In a power module, the gate driver needs its own return from the transistors, apart from the load current. This part brings it out to a screw. Origin at the base centre, x along, y across; heights from the heat sink.

- Join two copper tracks: tops at 4.18 mm, y -18 to -14, x 2.5 to 33.5 on each side of centre.
- M4 screw at (-44, 0), 2 N m, into a loose nut in a 7.2 mm hexagon pocket. Deck at 24 mm, contact face at about 25 mm.
- Housing slot 9.8 x 1.6 mm, centred at (-44, -5.8), height 16 to 24 mm. The housing is lowered on once this part is in place; epoxy then fills the slot above 17 mm.
- Stay 1 mm from bond wires (6.9 mm high, none within 6 mm of x = ±18) and from load straps (undersides at 10.75 mm, x -24 to 37).
- Pulses of a few amps; heat shifts housing against tracks.
- 50,000 a year.

The route runs from two tracks near the base to one screw at the module's end, past wires below and live straps above. One piece of 0.8 mm copper strip, stamped and nickel plated, does it.

A cross bar 5 mm wide lies at 8.6 to 9.4 mm. That leaves 1.7 mm over the wires and 1.35 mm under the straps. Legs 3 mm wide drop at x = ±18, where there are no wires, to feet soldered on the tracks. The level run bends when heat moves the housing, which spares the solder.

The tab stays upright until the housing is on. At 9 mm wide it passes the slot with 0.4 mm each side. Epoxy runs through a 2 mm hole in the riser and keys it against a pull.

The tab is then folded over the nut at an inside radius of 0.8 mm. It covers the pocket, 8.3 mm across corners, so the nut can't fall out. The screw hole is 4.6 x 5.2 mm, longer along the tab to allow for scatter in the fold.

CAD program (CadQuery, mm):

```python
"""Auxiliary emitter terminal."""

import cadquery as cq

BASE_T = 3
DECK_Z = 24
SUBSTRATE_X = (-18, 18)
CERAMIC_T = 0.38
SOLDER_T, JOINT_T = 0.2, 0.1  # solder under a substrate, and under chips and feet
COPPER_T = 0.3
BACK_Z = BASE_T + SOLDER_T
CERAMIC_Z = BACK_Z + COPPER_T
TRACK_Z = CERAMIC_Z + CERAMIC_T
CHIP_Z = TRACK_Z + COPPER_T + JOINT_T


class SMALL_TAB:
    t, r, w, hole, riser, tip, z = 0.8, 0.8, 9, 4.6, 5.8, 6, DECK_Z


HOLE_STRETCH = 0.6  # the holes are oblong, for the scatter of the fold
KEY_D = 2  # hole in a riser that keys it into its potting


class SENSE:
    tab = SMALL_TAB
    x, y = -44, 0
    run_z, bar_y = 9, (-14, -9)
    legs_x, leg_y, leg_w, foot = SUBSTRATE_X, -18.2, 3, 2.4


GEL_Z = 17  # level of the silicone gel, with air above for it to swell


def bent_strip(path, t, r, width):
    """Sheet of thickness t and inside radius r along a middle line in y, z.

    The line sets off along -y and its bends are square.
    """
    bend = r + t / 2
    line = cq.Workplane("YZ").moveTo(*path[0])
    for before, corner, after in zip(path, path[1:], path[2:]):
        corner = cq.Vector(*corner)
        start = corner + (cq.Vector(*before) - corner).normalized() * bend
        end = corner + (cq.Vector(*after) - corner).normalized() * bend
        line = line.lineTo(start.x, start.y).tangentArcPoint((end.x, end.y), relative=False)
    line = line.lineTo(*path[-1]).wire()
    return cq.Workplane("XZ", origin=(0, *path[0])).rect(width, t).sweep(line)


def terminal_path(s):
    """Corners of a terminal's middle line in y, z: tip, fold, knee, hip, heel, toe."""
    top, low, riser_y = s.tab.z + s.tab.t / 2, CHIP_Z + s.tab.t / 2, s.y - s.tab.riser
    toe_y = s.leg_y + s.tab.r + s.tab.t / 2 + s.foot
    return [(s.y + s.tab.tip, top), (riser_y, top), (riser_y, s.run_z),
            (s.leg_y, s.run_z), (s.leg_y, low), (toe_y, low)]


def bar_ends(s):
    """The cross bar reaches from the riser to both legs."""
    return (min(s.x - s.tab.w / 2, s.legs_x[0] - s.leg_w / 2),
            max(s.x + s.tab.w / 2, s.legs_x[1] + s.leg_w / 2))


def key_z(tab):
    """Half way up the potting."""
    return (GEL_Z + tab.z - tab.r) / 2


s = SENSE

tab, path, (left, right) = s.tab, terminal_path(s), bar_ends(s)
middle = (sum(s.bar_y) / 2, s.run_z)

# Tab and riser, legs, cross bar
strap = (
    cq.Workplane("XY", origin=((left + right) / 2, *middle))
    .box(right - left, s.bar_y[1] - s.bar_y[0], tab.t)
    .union(bent_strip([*path[:3], middle], tab.t, tab.r, tab.w).translate((s.x, 0, 0)))
)
leg = bent_strip([middle, *path[3:]], tab.t, tab.r, s.leg_w)
for x in s.legs_x:
    strap = strap.union(leg.translate((x, 0, 0)))

# Round inside corners, key hole, screw hole
inside_corners = cq.selectors.BoxSelector(
    (left + tab.t, s.bar_y[0] - 0.1, s.run_z - tab.t),
    (right - tab.t, s.bar_y[1] + 0.1, s.run_z + tab.t),
)
strap = strap.edges("|Z").edges(inside_corners).fillet(tab.t / 2)
key_hole = (
    cq.Workplane("XZ", origin=(s.x, s.y - tab.riser, key_z(tab)))
    .circle(KEY_D / 2)
    .extrude(tab.t, both=True)
)
screw_hole = (
    cq.Workplane("XY", origin=(s.x, s.y, tab.z))
    .slot2D(HOLE_STRETCH + tab.hole, tab.hole, 90)
    .extrude(tab.t)
)

result = strap.cut(key_hole).cut(screw_hole)
```
